The control panel of an aquarium chiller sits behind an opening in the sloping housing, and this part keeps splashed water from running through the joint to the mains-powered board behind. From the panel's centre the opening reaches 73.5 mm to each side, up to 40 mm in the middle and 34.5 mm at the sides, and down to 32 mm in the middle and 19 mm at the sides, with 10 mm corner radii; a step on the panel, 0.4 mm smaller all round, lies just behind it. Between the panel's flat carrier and the back of the housing 2.7 mm remains, the panel's position is set by hand at assembly, and 4,000 chillers a year need one each.

The panel is set by hand, so the gap will vary a little, and the seal must follow it without pushing the panel out of place. Soft foam does that with little force. Its cells are closed, so it does not soak up water.

The foam is 4 mm thick when free. In the 2.7 mm gap it is squeezed by (4 − 2.7) / 4 = 33%, so some squeeze is left if the gap opens by a few tenths.

It is one closed ring, without a joint that could leak. Its inner edge runs 0.1 mm outside the panel's step, which locates it while it is stuck down. The ring is 4.3 mm wide, enough to be handled without tearing or stretching out of shape.

A flat ring from adhesive-backed sheet needs only a steel-rule die, a cheap tool for 4,000 a year.

CAD program (OpenSCAD, mm):

```openscad
// Panel gasket.

$fn = 96;

BEZEL = [73.5, 40, 34.5, -19, -32, 10];  // half, top, top_side, low_side, low, radius
PANEL_SEAL = 4;

eps = 0.01;
steps = 64;  // segments in each long arc

// Arc through (half, side), (0, crown) and (-half, side), counterclockwise.
// A crown below its sides gives a negative r, and the arc runs from -half to half.
function arch(half, side, crown) =
    let (
        rise = crown - side,
        r = (half * half + rise * rise) / (2 * rise),
        a = asin(half / abs(r))
    )
    [for (i = [0 : steps])
        let (t = a * (1 - 2 * i / steps))
        [r * sin(t), crown - r + r * cos(t)]];

// The arched outline of the control panel and of what frames it.
module shield(sizes, grow = 0) {
    v = sizes + grow * [1, 1, 1, -1, -1, 1];
    half = v[0];
    top = v[1];
    top_side = v[2];
    low_side = v[3];
    low = v[4];
    radius = v[5];

    offset(r = radius)
        offset(delta = -radius)
            polygon(concat(
                arch(half, top_side, top),
                arch(half, low_side, low)
            ));
}

// closed cells; drawn free, the housing squeezes it by a third
module gasket() {
    difference() {
        linear_extrude(height = PANEL_SEAL)
            shield(BEZEL, PANEL_SEAL);
        translate([0, 0, -eps])
            linear_extrude(height = PANEL_SEAL + 2 * eps)
                shield(BEZEL, -0.3);
    }
}

gasket();
```
